- Closes the lower rear of a mobile robot's housing and lets two range sensors look out behind.
- Datum: a point on the floor, on the robot's centreline. The side panels, 1.2 mm sheet steel, end 150 mm behind it and 200 mm to each side. The skirt must continue their curve without a corner; their tangents there stand square to the line from the datum.
- Below: a floor plate with its top 132 mm above the floor. Its round edge stays inside the skirt, 17 mm short of it at the centreline, and doesn't carry it.
- Above: a removable door whose lower edge is at 166 mm. A tab on it drops inside the skirt to 155 mm, within 12° of the centreline, and reaches up to 248.7 mm from the datum.
- Sensors: at 28° either side of the centreline, 149 mm up. Each has two round 12 mm faces, 20 mm apart, and is glued in from inside.
- Indoor use, light knocks. 50 a year.

The two end points and their tangents leave one symmetrical arc: 250 mm outside radius, spanning 53.1° each way. A band curved in one direction can be laser-cut flat and rolled, with no tool of its own. I use 1.2 mm DC01, like the panels it is welded to, and coat it with them after welding.

The band runs from 132 to 164.8 mm, which leaves a 1.2 mm gap under the door. Its inside radius of 248.8 mm clears the door's tab by only 0.1 mm. Paint on both faces, some 0.06 mm each, fills that, and a rolled band strays by more, so a tab that reaches 248.7 mm jams. The side panels fix the skirt's curve, so I ask the door's designer to set the tab 1 mm inward, to 247.7 mm, on a 1 mm packing strip between tab and door. That makes the gap 1.1 mm, of which the paint leaves about 1 mm for the band to stray in. The skirt keeps its shape.

Four windows, 13 mm square with 2 mm corners, clear the 12 mm sensor faces by 0.5 mm a side. They leave 10.5 mm of metal below and 9.3 mm above, so the strip stays in one piece through rolling. The smooth inner face is also the gluing surface for the sensors.

The part in CadQuery (millimetres):

```python
"""Rear skirt. The origin lies on the floor, 48 mm ahead of the brief's datum; x points to the rear and z up."""

from math import atan2, cos, degrees, radians, sin
import cadquery as cq


def sind(a):
    return sin(radians(a))


def cosd(a):
    return cos(radians(a))


def polar(r, a, about=(0, 0)):
    return about[0] + r * cosd(a), about[1] + r * sind(a)


SHELL_T = 1.2
END_R = 250
END_X = 48
FLANK_Y = 64
END_ANGLE = degrees(atan2(FLANK_Y, END_X))
FLOOR_Z, FLOOR_T = 128, 4
FLOOR_TOP = FLOOR_Z + FLOOR_T
SEAM_Z = 166
SONAR_PITCH = 20
SONAR_WINDOW = 13
REAR_SONAR_TURNS, REAR_SONAR_Z = (-28, 28), 149


def rolled(centre, r, a0, a1, z0, z1, t=SHELL_T):
    middle = (a0 + a1) / 2
    return (
        cq.Workplane("XY", origin=(0, 0, z0))
        .moveTo(*polar(r, a0, centre))
        .threePointArc(polar(r, middle, centre), polar(r, a1, centre))
        .lineTo(*polar(r - t, a1, centre))
        .threePointArc(polar(r - t, middle, centre), polar(r - t, a0, centre))
        .close()
        .extrude(z1 - z0)
    )


def sonar_windows(turn):
    return (
        cq.Workplane("YZ", origin=(END_R - 5, 0, REAR_SONAR_Z))
        .rarray(SONAR_PITCH, 1, 2, 1)
        .rect(SONAR_WINDOW, SONAR_WINDOW)
        .extrude(10)
        .edges("|X")
        .fillet(2)
        .rotate((0, 0, 0), (0, 0, 1), turn)
        .translate((END_X, 0, 0))
    )


skirt = rolled((END_X, 0), END_R, -END_ANGLE, END_ANGLE, FLOOR_TOP, SEAM_Z - SHELL_T)
for turn in REAR_SONAR_TURNS:
    skirt = skirt.cut(sonar_windows(turn))

result = skirt
```
